This is the middle housing of a 60 mm square servo motor: it grips the stator, carries off over 40 W and joins the end housings, 90 mm apart. Measured back from its front face, the steel stator (55.09 ±0.015 across) lies from 20.5 to 69.5 and must stay tight at 101 °C; a 2 mm pin at 65, 3.4 to +y, clocks it. Each end takes a 54.96 spigot, 3.5 long, a 55 x 1 O-ring and four M3 screws at (16.5, 26.5) and its quarter turns, reaching in 8.5 in front and 9.5 behind. M5 heads, 8.5 across, must pass along all four corners, 35 from the axis. On top sits a 29.5 x 27 cable outlet centred at 75, with M3 screws 10 either side; under it come an M3 earth screw at 82.6, +6.3, and a 9.9 x 5.8 plug passing at 82.3, -3. IP65; 10,000 a year.

Everything along the length wants the same section, so I extrude it in 6063-T6, saw it, then bore, mill, tap and paint it, with the end faces, the bores, the threads, the pin's hole and the earth lug's spot masked. The section is a cross with arms 40 wide. Its R5 hollows clear the M5 heads by 0.4, and its R3.5 lobes surround the M3 threads, 11 deep.

The extruded bore is 54. Boring the front to 55 JS7 leaves a 0.5 shoulder at 69.5, where the stator stops, with a relief 1 long so that it seats fully. The fit is at least 0.06 cold; heating by 81 K takes about 0.051 of that, so 0.009 remains. Round the stator, the wall is 2.5 at the middle of each side.

Both mouths are opened to 56.4 for 1.4, which squeezes the O-ring to 0.72. The window is 7.4 x 11.4, about 1.5 larger than the plug each way. The outlet's two screws stand outside its gasket and their threads run through into the bore, so thread sealant must shut them. Two bands of three shallow grooves run along the left and right sides.

The model, in CadQuery:

```python
"""Stator housing.

The front face is z = 0 and the part runs toward -z, with Y up and the brief's +y along X.
The X_ values, and the first of each pair in WINDOW_AT, EARTH_AT and PIN_AT, count forward
from the motor's mounting face, which lies 7 in front of this part's front face.
"""

from math import radians, tan
import cadquery as cq

FRAME = 60
AXIS_HEIGHT = FRAME / 2
FLANGE_T = 7
HOUSING_L = 90
X_HOUSING = -FLANGE_T
ARM_W, LOBE_R, HOLLOW_R = 40, 3.5, 5  # the section is a cross; its hollows clear M5 mounting bolts
SCREW_U, SCREW_V = ARM_W / 2 - LOBE_R, FRAME / 2 - LOBE_R
SEAM = 0.3
M3 = 3
M3_CORE = 2.5
SPIGOT_L = 3.5
SPIGOT_GAP = 0.5
BORE_LEAD_IN = 0.3
RING_SEAT_D = 56.4
RING_SEAT_L = 1.4
GROOVE_AT, GROOVE_PITCH, GROOVE_R = 11.6, 1.4, 0.45
STATOR_SEAT_D, EXTRUDED_BORE_D, RELIEF_W = 55, 54, 1
END_THREAD_L, END_DRILL_L = 11, 14
WINDOW_AT, WINDOW, WINDOW_R = (-89.3, -3), (7.4, 11.4), 2  # the phase plug's way in
EARTH_AT = (-89.6, 6.3)
SHEET_T = 0.35
SHEETS = 140
STACK_L = SHEET_T * SHEETS
X_STACK = -27.5
X_STACK_END = X_STACK - STACK_L
DOWEL = (2, 4)
PIN_AT = (-72, 3.4)
X_POWER_OUTLET = -82
POWER_SCREW_Y = 10

TIE_SCREWS = [(SCREW_U, SCREW_V), (-SCREW_V, SCREW_U), (-SCREW_U, -SCREW_V), (SCREW_V, -SCREW_U)]
POWER_SCREWS = [(0, POWER_SCREW_Y), (0, -POWER_SCREW_Y)]
HOUSING_TOP_THREADS = [*[(X_POWER_OUTLET + x, y) for x, y in POWER_SCREWS], EARTH_AT]


def turned_shape(points):
    """A solid turned about Z from its (r, z) section."""
    return cq.Workplane("XZ").polyline(points).close().revolve(360, (0, 0, 0), (0, 1, 0))


def housing_top():
    """The top of the stator housing, with x counted from the motor's mounting face."""
    return cq.Workplane(cq.Plane(origin=(0, FRAME - AXIS_HEIGHT, -X_HOUSING), xDir=(0, 0, 1), normal=(0, 1, 0)))


seat, seal, shoulder, c = STATOR_SEAT_D / 2, RING_SEAT_D / 2, X_STACK_END - X_HOUSING, BORE_LEAD_IN
rear_seat = -HOUSING_L + SPIGOT_L + SPIGOT_GAP

upright = cq.Workplane("XY").rect(ARM_W, FRAME).extrude(-HOUSING_L).edges("|Z").fillet(LOBE_R)
hollows = cq.selectors.BoxSelector(
    (-ARM_W / 2 - 1, -ARM_W / 2 - 1, -HOUSING_L), (ARM_W / 2 + 1, ARM_W / 2 + 1, 0)
)
housing = (
    cq.Workplane("XY")
    .rect(FRAME, ARM_W)
    .extrude(-HOUSING_L)
    .edges("|Z")
    .fillet(LOBE_R)
    .union(upright)
    .edges("|Z")
    .edges(hollows)
    .fillet(HOLLOW_R)
    .faces("<Z")
    .edges()
    .chamfer(SEAM)
)

groove_points = [
    (side * FRAME / 2, row * GROOVE_AT + i * GROOVE_PITCH)
    for side in (-1, 1)
    for row in (-1, 1)
    for i in (-1, 0, 1)
]
housing = housing.cut(cq.Workplane("XY").pushPoints(groove_points).circle(GROOVE_R).extrude(-HOUSING_L))

# Bore: an O-ring seat at each end, and the stator's seat up to its shoulder
housing = housing.cut(
    turned_shape([
        (0, 0), (seal + c, 0), (seal, -c), (seal, -RING_SEAT_L), (seat + c, -RING_SEAT_L), (seat, -RING_SEAT_L - c),
        (seat, shoulder + RELIEF_W), (seat + c, shoulder + RELIEF_W), (seat + c, shoulder), (EXTRUDED_BORE_D / 2, shoulder),
        (EXTRUDED_BORE_D / 2, rear_seat), (seat, rear_seat), (seat, -HOUSING_L + RING_SEAT_L + c),
        (seat + c, -HOUSING_L + RING_SEAT_L), (seal, -HOUSING_L + RING_SEAT_L), (seal, -HOUSING_L + c), (seal + c, -HOUSING_L),
        (0, -HOUSING_L),
    ])
)

# A blind thread runs out in its core drill's point
front_hole = turned_shape([
    (0, 1), (M3 / 2, 1), (M3 / 2, -END_THREAD_L), (M3_CORE / 2, -END_THREAD_L), (M3_CORE / 2, -END_DRILL_L),
    (0, -END_DRILL_L - M3_CORE / 2 * tan(radians(20))),
])
rear_hole = front_hole.mirror("XY", (0, 0, -HOUSING_L / 2))
for x, y in TIE_SCREWS:
    housing = housing.cut(front_hole.translate((x, y, 0))).cut(rear_hole.translate((x, y, 0)))

housing = housing.cut(housing_top().pushPoints(HOUSING_TOP_THREADS).circle(M3 / 2).extrude(-8))
housing = housing.cut(housing_top().center(*WINDOW_AT).rect(*WINDOW).extrude(-8).edges("|Y").fillet(WINDOW_R))
housing = housing.cut(housing_top().center(*PIN_AT).circle(DOWEL[0] / 2).extrude(-8))

result = housing
```
